Lid for a toy aircraft's battery case. Once on, it must stay on: no child may reach the lithium cell.

Datum: the case's rim, z = 0; its front face, y = 0; centreline, x = 0.
- The case is polypropylene, 17.2 × 41.5 mm at the rim with walls 0.75 mm thick. Its rear corners are cut off from (±8.6, 38.6) to (±6.2, 41.5).
- A plug 6.6 mm wide sits in the middle of the front wall, flush with the rim.
- The pack slides into its bay along y, under surfaces at z 0.9. One groove there, 1.6 mm wide and 0.85 mm deep, is centred on x −6.6. Ahead of it the space from x −7.4 inward is free up to z 2.
- The pack must not go in upside down.
- The cell below needs its room to swell.
- 100,000 a year.

Screws or clips could be opened, so I weld the lid on ultrasonically. That calls for the case's own plastic, polypropylene, and for a joint moulded into the lid.

A lip under the plate is 0.25 mm wider on each side than the case's mouth. It melts its way down 0.8 mm into the wall and makes a shear joint. A 0.3 mm bevel below lets it start in the mouth and centres the lid. The lip is broken over 8 mm at the front, to clear the plug. It stays at the edge, so the plate over the cell is flat and takes none of the room for swelling.

The plate is 0.7 mm thick, which leaves 0.2 mm under the bay's surfaces. A rib 1 mm wide and 0.8 mm high runs along x −6.6, with 0.3 mm of play on each side in the groove. Being off the middle and on one face only, it blocks the pack when it is turned over.

The model, in build123d:

```python
"""Battery lid. Drawn as moulded: the weld melts the bite of its lip into the case's wall."""

from build123d import *

KEY_X = -6.6
KEY_W = 1
KEY_H = 0.8
KEY_Y = (7.5, 37)
CASE_PLAN = ((8.6, 0), (8.6, 38.6), (6.2, 41.5))
CASE_WALL = 0.75
CASE_CORNER_R = 1
LID_T, LID_LIP, WELD_BITE, WELD_DEPTH, WELD_LEAD_IN = 0.7, 0.5, 0.25, 0.8, 0.3  # shear joint: the lip is wider than the case's mouth by the bite on each side
PLUG_W = 5


def both_sides(half):
    """A closed outline from its half at +x."""
    return [*half, *[(-x, y) for x, y in reversed(half) if x]]


def case_plan(inset=0):
    with BuildSketch() as plan:
        with BuildLine():
            Polyline(*both_sides(CASE_PLAN), close=True)
        make_face()
        if inset:
            offset(amount=-inset, kind=Kind.INTERSECTION)
        fillet(plan.vertices(), max(CASE_CORNER_R - inset, 0.3))
    return plan.sketch


with BuildPart() as lip:  # broken at the plug
    with BuildSketch():
        add(case_plan(CASE_WALL - WELD_BITE))
    extrude(amount=-WELD_DEPTH - WELD_LEAD_IN)
    chamfer(lip.edges().group_by(Axis.Z)[0], WELD_LEAD_IN)
    with BuildSketch():
        add(case_plan(CASE_WALL + LID_LIP))
        Rectangle(PLUG_W + 3, 6)
    extrude(amount=-WELD_DEPTH - WELD_LEAD_IN, mode=Mode.SUBTRACT)
with BuildPart() as lid:
    with BuildSketch():
        add(case_plan())
    extrude(amount=LID_T)
    chamfer(lid.edges().group_by(Axis.Z)[-1], 0.3)
    add(lip.part)
    with Locations((KEY_X, KEY_Y[0], LID_T)):
        Box(KEY_W, KEY_Y[1] - KEY_Y[0], KEY_H, align=(Align.CENTER, Align.MIN, Align.MIN))

result = lid.part
```
